- Closes the service window in a robot's back and carries the user's signal socket and two air ports.
- It sits on a gasket on a raised land, 158 wide and 119 high, upper corners R24, lower corners R46. The window is 122 x 84.
- M5 threads in the land, from its centre: (±64, 45) and (±58, -39).
- Signal socket: M14 x 1 shank, flange 22 across.
- Air ports: M20 x 1 shank, 24 across flats. They stand on either side of the socket.
- All three fittings reach 12 behind the panel's face, and plugs and hoses follow behind them.
- Users pull on plugs and hoses; fitters remove the panel to reach the waist's screws.
- Oil mist; 200 a year.

Everything here is a flat plate with holes, so I laser-cut it from 3 mm mild steel, tap it and paint it.

The outline is 154 x 116 with R22 corners above and R44 below. It follows the land and stays about 2 inside it. That leaves a border of 16 round the window for the gasket and screws.

The fittings screw into the plate itself. Three turns of their 1 mm pitch hold them, and no nut has to be reached from behind.

They stand in one row, 5 above the centre, with the ports 31 to each side. A port's hexagon reaches 13.9 from its centre and the socket's flange 11, so 6 remain between them even at the corners.

Four M5 screws are enough for a plate this small, and the fitter who needs the window has only those to undo. Their holes are 5.5.

The model, in CadQuery:

```python
"""Outlet panel."""

import cadquery as cq

PANEL_T = 3
PANEL_SCREW_CLEAR = 5.5  # M5

PANEL_W = 154
PANEL_H = 116
CORNER = 22
LOW_CORNER = 44  # the lower corners are rounder
SCREWS = [(-64, 45), (64, 45), (-58, -39), (58, -39)]

USER_THREAD = 14
USER_OUT = [(0, 5)]
AIR_THREAD = 20
AIR_OUT = [(-31, 5), (31, 5)]

panel = (
    cq.Workplane("XY")
    .box(PANEL_W, PANEL_H, PANEL_T, centered=(True, True, False))
    .edges("|Z and >Y")
    .fillet(CORNER)
    .edges("|Z and <Y")
    .fillet(LOW_CORNER)
)

panel = (
    panel.faces(">Z")
    .workplane(origin=(0, 0, 0))
    .pushPoints(SCREWS)
    .hole(PANEL_SCREW_CLEAR)
    .pushPoints(USER_OUT)
    .hole(USER_THREAD)
    .pushPoints(AIR_OUT)
    .hole(AIR_THREAD)
)

result = panel
```
